- Covers an opening under the left half of a tailplane, and carries the elevator servo so that both come out together.
- Datum: tailplane's centre line at its leading edge dowel's centre, on the outer surface; x aft, y to the left, z up into the tail.
- Opening: x = 24 to 70, y = 214 to 279 mm.
- Ledges 0.8 mm inside the surface, 10 mm wide, along both y edges. Screws of 2.2 mm at x = 38 and 63, y = 219 and 274.
- Servo lies on its side: body 30 x 10 mm, from x = 32 to 62, shaft at x = 39, z = 8.3, pointing inboard; ears' seat at y = 245, two screws 37 mm apart, at x = 28.5 and 65.5.
- Its 16 mm arm, at y = 232 to 235, hangs out below and swings 25° each way.
- Stall torque 0.6 N m.
- Tailplane 16.6 mm thick. One a year.

The servo needs a seat square to the cover, and the cover must lie flush. Printed in PA12 powder, the two are one piece with no brackets.

The rim is 0.8 mm thick, to match the ledges' depth, and 0.2 mm smaller than the opening all round. Between the ledges I thicken the plate to 2 mm, because there it carries the servo.

Two posts stand behind the servo's ears, each 8 mm deep and 12.8 mm tall, which stays inside the tail. The body fits between them with 0.25 mm at each end. Stall torque over the 37 mm screw spacing is 0.6 / 0.037 = 16 N a screw. The pushrod's force, 0.6 / 0.016 = 37.5 N, adds 19 N a screw at right angles to that, so each takes √(16² + 19²) = 25 N sideways. The rod also runs 17 mm inboard of the seat, which pulls on one screw with about 37.5 x 17 / 37 = 17 N. Both are light work for a tapping screw in a 1.7 mm pilot 8 mm deep.

The arm passes through a slot 18 mm long and 7 mm wide, with 2 mm beside each face of the arm. Four screws free the hatch, once the pushrod is off.

The part in FreeCAD (millimetres):

```python
"""Left tail hatch. Here y runs to the right, so the hatch lies at negative y."""

import math
import FreeCAD as App
import Part
from FreeCAD import Vector

PLY = 3
SKIN = 0.8
FILM = 0.25
PLAY = 0.2
PILOT_SMALL = 1.6
CLEAR_M2 = 2.2
HATCH_SCREW_EDGE, HATCH_PLATE_T, POST_L = 5, 2, 8  # of the servo hatches
BOOM_Y = 295
FITTING_W = 26
TAIL_Y = BOOM_Y - FITTING_W / 2
TAIL_NOSE_X = 1326
TAIL_NOSE_D = 8
TAIL_RISE = 14
TAIL_LEGS = [2, (125, TAIL_RISE), 45]
TAIL_PLAIN_RIBS_Y = (70, 211)
TAIL_HATCH_X, TAIL_LEDGE_W, TAIL_HATCH_SCREWS_X = (24, 70), 10, (38, 63)  # under the servo
ELEVATOR_SERVO_X, ELEVATOR_SERVO_Y = 1365, 245
SERVO_LENGTH, SERVO_WIDTH, SERVO_AXIS, SERVO_EARS, SERVO_FACE = 30, 10, 7, 42, 13
SERVO_HOLES = [(-26.5, 0), (10.5, 0)]
ARM_T = 3
Y = Vector(0, 1, 0)
Z = Vector(0, 0, 1)


def way(angle):
    return Vector(math.cos(math.radians(angle)), math.sin(math.radians(angle)), 0)


def course(start, heading, legs, inset=0):
    """The lines (two points) and arcs (three) of a path that turns right, or of one that runs that far inside it."""
    at, runs = Vector(start), []
    for leg in legs:
        if isinstance(leg, tuple):
            radius, angle = leg
            centre = at + way(heading - 90) * radius
            runs.append([centre + way(heading + 90 - angle * f) * (radius - inset) for f in (0, 0.5, 1)])
            heading -= angle
            at = centre + way(heading + 90) * radius
        else:
            runs.append([at + way(heading) * (leg * f) + way(heading - 90) * inset for f in (0, 1)])
            at = at + way(heading) * leg
    return runs


def block(x0, x1, y0, y1, z0, z1):
    """A box between these limits."""
    corner = Vector(min(x0, x1), min(y0, y1), min(z0, z1))
    return Part.makeBox(abs(x1 - x0), abs(y1 - y0), abs(z1 - z0), corner)


def rod(start, direction, diameter, length):
    return Part.makeCylinder(diameter / 2, length, start, direction)


TAIL_START = way(90 + TAIL_RISE) * (TAIL_NOSE_D / 2 + FILM)
TAIL_T = 2 * course(TAIL_START, TAIL_RISE, TAIL_LEGS, FILM)[-1][-1].y
TAIL_UNDER = -TAIL_T / 2 - FILM
TAIL_BAY = (TAIL_PLAIN_RIBS_Y[-1] + PLY, TAIL_Y - PLY)
TAIL_AXIS = (ELEVATOR_SERVO_X - TAIL_NOSE_X, -TAIL_UNDER)
TAIL_CASE = -1
TAIL_PILOT = PILOT_SMALL + 0.1
TAIL_SLOT = 18


def hatch_screws():
    inset = TAIL_LEDGE_W - HATCH_SCREW_EDGE
    return [(x, y) for y in (TAIL_BAY[0] + inset, TAIL_BAY[1] - inset) for x in TAIL_HATCH_SCREWS_X]


def servo_hatch():
    """A cover with two posts for the servo's ears and a slot for its arm; it comes away with the servo on it."""
    (x0, x1), (y0, y1), (x, z) = TAIL_HATCH_X, TAIL_BAY, TAIL_AXIS
    seat_y = ELEVATOR_SERVO_Y
    arm_y = seat_y - SERVO_FACE

    skin = block(x0 + PLAY, x1 - PLAY, y0 + PLAY, y1 - PLAY, 0, SKIN)
    added = [block(x0 + 1, x1 - 1, y0 + TAIL_LEDGE_W + 0.5, y1 - TAIL_LEDGE_W - 0.5, 0, HATCH_PLATE_T)]
    ear = (SERVO_EARS - SERVO_LENGTH) / 2 + 0.4
    for end, outward in ((SERVO_AXIS, 1), (SERVO_AXIS - SERVO_LENGTH, -1)):
        added.append(block(x + TAIL_CASE * (end + outward * 0.25), x + TAIL_CASE * (end + outward * ear),
                           seat_y, seat_y + POST_L, 0, z + 0.45 * SERVO_WIDTH))
    cover = skin.multiFuse(added).removeSplitter()

    for sx, sy in hatch_screws():
        cover = cover.cut(rod(Vector(sx, sy, -1), Z, CLEAR_M2 + 0.2, SKIN + 2))
    for along_case, up in SERVO_HOLES:
        cover = cover.cut(rod(Vector(x + TAIL_CASE * along_case, seat_y - 1, z + up), Y, TAIL_PILOT, POST_L + 2))
    slot = block(x - TAIL_SLOT / 2, x + TAIL_SLOT / 2, arm_y - 2, arm_y + ARM_T + 2, -1, HATCH_PLATE_T + 1)
    return cover.cut(slot).removeSplitter()


part = servo_hatch()

result = part.mirror(Vector(0, 0, 0), Y)
Part.show(result)
```
